Everything in a small under-desk drawer unit hangs from this panel, which four 2.9 mm screws clamp to the desk through 3 mm spacers. Seen from the middle of its front edge, the screws stand 71 mm either side, 38 and 131 mm back, in line with access holes below; the 3 mm side walls have inner faces 112 mm either side and slots of 20.25 × 3.25 mm centred 39.5, 86 and 132.5 mm back; the 3 mm rear wall has its front face 169 mm back and four such slots at 49.5 mm pitch about the centre. Each front screw pulls with about 70 N, while the tipping drawer pushes up with about 68 N near each side, 47 mm back; a separate stiffener is glued beneath the front pair. We need 2,000 a year.

The load arrives at the side walls and leaves at four screws, so I want one unbroken plate between them. It is 3 mm high-density MDF, to suit the 3.25 mm slots, and the stiffener takes care of the front screws.

The plate is 224 × 169 mm, and its shoulders seat on the side and rear walls. Three 20 mm tabs a side carry the walls; they are 3.5 mm long and stand 0.5 mm proud outside. Four tabs at the rear end flush. The walls therefore rest on board and don't depend on glue alone.

The four holes are 3.3 mm, which lets a 2.9 mm screw pass freely and clamp. The front edge is plain. Laser cutting makes holes and outline in one set-up with no tooling, and the panel is painted with the case after gluing.

The part in OpenSCAD (millimetres):

```openscad
// Case top.

$fn = 96;

T = 3;
LIP = 3;                 // a wall runs on this far past the panel that it holds
PROUD = 0.5;             // the side tabs stand out of the side walls
TAB = 20;
CROSS_TABS = 4;          // rows of tabs across the width
CROSS_PITCH = 49.5;
SIDE_TABS = 3;           // rows of tabs from front to back
SIDE_PITCH = 46.5;
WIDTH = 230;
DEPTH = 175;
MOUNT_D = 3.3;           // clearance for four screws, up into a desk top
MOUNT_X = 142;
MOUNT_Y = 93;
INNER_W = WIDTH - 2 * T;
INNER_D = DEPTH - LIP - T;
ROW_Y = (INNER_D + T) / 2;           // middle of the tab rows along the case sides

// Each strip crosses the panel and ends in a tab on both sides.
module side_tabs() {
    for (i = [0 : SIDE_TABS - 1])
        translate([0, ROW_Y + (i - (SIDE_TABS - 1) / 2) * SIDE_PITCH])
            square([INNER_W + 2 * (T + PROUD), TAB], center = true);
}

// Each strip starts at the front edge and ends in a tab at the back.
module back_tabs() {
    for (i = [0 : CROSS_TABS - 1])
        translate([(i - (CROSS_TABS - 1) / 2) * CROSS_PITCH - TAB / 2, 0])
            square([TAB, INNER_D + T]);
}

module top() {
    linear_extrude(height = T)
        difference() {
            union() {
                translate([-INNER_W / 2, 0])
                    square([INNER_W, INNER_D]);
                side_tabs();
                back_tabs();
            }
            for (x = [-1, 1], y = [-1, 1])
                translate([x * MOUNT_X / 2, INNER_D / 2 + y * MOUNT_Y / 2])
                    circle(d = MOUNT_D);
        }
}

top();
```
